A small plate drives sixteen pistons up and down in a pipette. It slides on two upright guides 25 mm apart, and those guides also set the distance between the seal plate below and the motor frame above. Design the guide: two in each instrument, 6,000 a year.

Taking the floor of the lower socket as zero, the upper socket's floor is at 38.5 mm. Both sockets are 4.1 mm in diameter; the lower is 2 mm deep and the upper 1 mm. An M2 screw runs the whole length on the guide's axis and clamps the stack with about 100 N. The plate's brass bushes have a bore of 4.0 mm, are 12 mm long and travel 23.3 mm.

Side load is small: the screw's torque of 18 N mm gives 0.7 N on each guide. Play shows up as metering error. Lightly greased, with some ethanol vapour.

The screw has to pass through, and the guide has to act as a spacer, so a tube is the natural form. Stainless 304 resists the vapour and runs well against brass.

I take tube stock, saw it slightly long, grind the outside to 3.96 mm, then face both ends square to 38.5 ± 0.02 mm and deburr them. That leaves 0.04 mm in the bushes: over a 12 mm bush the plate can tilt by 0.04 / 12, about 0.2°. The second guide doesn't reduce that, as both bushes lean together; 25 mm away, it keeps the plate from turning about the screw by more than 0.04 / 25, about 0.1°. Tilted about its middle, the plate stands 0.04 mm high or low at each guide. A steady lean cancels out of the dose, but if the plate rocks from one side to the other within a stroke, pistons there travel up to 0.08 mm too far or too short. The same diameter drops into the 4.1 mm sockets without force.

The bore is 2.4 mm, which clears the M2 screw by 0.2 mm all round. The remaining ring has an area of 7.8 mm², so 100 N of clamping gives 13 MPa, and the tube stays straight. The length matters most, because both tubes must match for the frame to sit square. Sawn ends can leave 0.1 mm between two tubes, which would lean the frame by 0.1 / 25, about 0.2°; faced, they differ by 0.04 mm at most, or about 0.1°.

The part in CadQuery (millimetres):

```python
"""Guide tube."""

import cadquery as cq

PLAY = 0.2
BANK_TOP = 58.2
DRAW, BLOW_OUT, OVERRUN = 11, 2.3, 10
RETAINER_T = 1.5
CARRIAGE_Z = BANK_TOP + RETAINER_T + BLOW_OUT + OVERRUN
GUIDE_D = 4
GUIDE_BORE = 2.4
GUIDE_PLAY = 0.04
BUSH = 12
BUSH_BOSS = 9
FRAME_Z = CARRIAGE_Z + DRAW + BUSH_BOSS
RETAINER_SEAT = 2
FRAME_SEAT = 1
BUSH_WELL_Z = BANK_TOP + RETAINER_T - (BUSH - BUSH_BOSS) - PLAY  # the bushes dip into wells of the retainer
GUIDE_Z = BUSH_WELL_Z - RETAINER_SEAT
GUIDE_LENGTH = FRAME_Z + FRAME_SEAT - GUIDE_Z

tube = (
    cq.Workplane("XY")
    .circle((GUIDE_D - GUIDE_PLAY) / 2)
    .circle(GUIDE_BORE / 2)
    .extrude(GUIDE_LENGTH)
)

result = tube
```
